- A pair of these holds the rod end of a hydraulic cylinder on a crane-like upright. 120 a year; both should be alike.
- Datum: the cylinder's pin axis.
- Pin: 30 mm, through both parts. The cylinder's eye is 35 wide and the pair stands 36 apart.
- Base: a flat steel pad, its face 52 from the pin axis, 200 long and 80 wide.
- The pin's head is kept from turning by an M8 screw, 28 from the pin axis toward the pad.
- Load: 50 kN pushing or 34 kN pulling on the pair, nearly along the pad; the line swings between 1 and 16° from it.
- Outdoors, greased joint, many thousand strokes.

Since the force runs along the pad, each lug works as a short bracket: 25 kN at 52 mm gives 1.3 kN·m at its foot. A foot 110 mm long in 12 mm plate brings that to 54 MPa. A foot as narrow as the eye, 66 mm, would see about 150 MPa, right in the weld.

From the foot the edges run straight to a round head of 33 mm radius. That leaves 18 mm of metal round the pin, with 58 MPa across the eye and 69 MPa of bearing pressure in the bore.

The outline is laser cut from S355, which welds well to the pad. Welding would tilt two finished bores against each other, so the 30 mm eyes are bored in line afterwards. The M8 thread for the locking screw is in both lugs, although only one uses it; that keeps them one part.

CAD program (build123d, mm):

```python
"""Column lug."""

import math
from build123d import *

PLATE = 10
LUG = 12
SHOULDER = (110, 860)
BIG_TUBE = (120, 100, 5)
SHOULDER_RAM = dict(bore=63, rod=35, wall=6, stroke=220, closed=530, gland=480, pin=30, eye=35, valve=120, side=1, base=(-100, 700), tip=(-12, 1385))
PIN_LOCK = 13


def hull(*circles):
    """The outline round circles (x, y, r) that are given anticlockwise."""
    ring = list(zip(circles, circles[1:] + circles[:1]))
    turns = [math.atan2(b[1] - a[1], b[0] - a[0]) - math.acos((a[2] - b[2]) / math.dist(a[:2], b[:2])) for a, b in ring]
    on = lambda c, t: (c[0] + c[2] * math.cos(t), c[1] + c[2] * math.sin(t))
    with BuildSketch() as shape:
        with BuildLine():
            for (a, b), t, u in zip(ring, turns, turns[1:] + turns[:1]):
                Line(on(a, t), on(b, t))
                if b[2]:
                    ThreePointArc(on(b, t), on(b, t + (u - t) % math.tau / 2), on(b, u))
        make_face()
    return shape.sketch


def holes(points, diameter):
    with Locations(*points):
        Circle(diameter / 2, mode=Mode.SUBTRACT)


MIDDLE = [(0, 0)]


def lock_reach(ram):
    return ram["pin"] / 2 + PIN_LOCK


ram = SHOULDER_RAM
reach = SHOULDER[0] - BIG_TUBE[0] / 2 - PLATE - SHOULDER_RAM["tip"][0]
foot = 110
t = LUG

with BuildPart() as lug:
    with BuildSketch():
        add(hull((-foot / 2, -reach, 0), (foot / 2, -reach, 0), (0, 0, ram["pin"] + 3)))
        holes(MIDDLE, ram["pin"])
        holes([(0, -lock_reach(ram))], 8)
    extrude(amount=t)

result = lug.part
```
